Where a drone motor's wires leave it, they pass through a slot in two stacked aluminium parts and would chafe on the edges.
- Slot: curved, 7 mm wide, on a radius of 26.5 mm about the motor's axis, with round ends whose centres are 44° apart. It runs through a 2 mm flange and the 3 mm floor under it.
- Three wires, 3 mm across, come straight down from coils that stand 15° apart on the same radius.
- The part must keep the wires off the metal and off each other, and hold them still against vibration.
- It sits next to warm windings and sees damp air.
- 1,200 a year, with next to no money for tooling.

Vibration and warm coils call for something soft that stands heat, so the bush is silicone. It has the same outline all the way through, which means it can be punched from 4 mm sheet with a simple rule die and needs no mould.

At 4 mm it reaches across the joint of the two parts, which are 5 mm together, and covers all but the last 1 mm of their edges.

The outline is the slot's own, with no play but no squeeze either, so vibration could work the bush out along the wires. It is therefore glued to the part with the 3 mm floor, with neutral-cure silicone, which doesn't attack the metal. Holes of the wires' own 3 mm would touch the wires but not grip them, and so wouldn't hold them still. The three holes are therefore 2.5 mm, so that each is stretched by 0.5 mm round its wire. Placed at 15° on the slot's middle line, they let each wire run straight from its coil. That leaves 2 mm of silicone between wire and metal and 3.9 mm between neighbouring wires.

The part in build123d (millimetres):

```python
"""Wire bush. It lines the slot through flange and floor, and takes the motor's three wires. The origin is on the motor's axis."""

import math
from build123d import *

VENT_R, VENT_W, VENT_SPAN, PHASE_WIRE, BUSH_T = 26.5, 7, 44, 3, 4
WIRE_SQUEEZE = 0.5  # the holes are so much narrower than the wires, to grip them
SLOTS = 24


def turned(point, angle):
    """A point of the plane, turned about the origin."""
    c, s = math.cos(math.radians(angle)), math.sin(math.radians(angle))
    return (point[0] * c - point[1] * s, point[0] * s + point[1] * c)


def vent(angle):
    """The curved slot, with its middle at that angle from x."""
    with BuildSketch() as slot:
        with BuildLine():
            path = CenterArc((0, 0), VENT_R, angle - VENT_SPAN / 2, VENT_SPAN)
        SlotArc(path, VENT_W)
    return slot.face()


COILS = [turned((VENT_R, 0), n * 360 / SLOTS) for n in (-1, 0, 1)]

with BuildPart() as bush:
    with BuildSketch():
        add(vent(0))
        with Locations(COILS):
            Circle((PHASE_WIRE - WIRE_SQUEEZE) / 2, mode=Mode.SUBTRACT)
    extrude(amount=BUSH_T)

result = bush.part
```
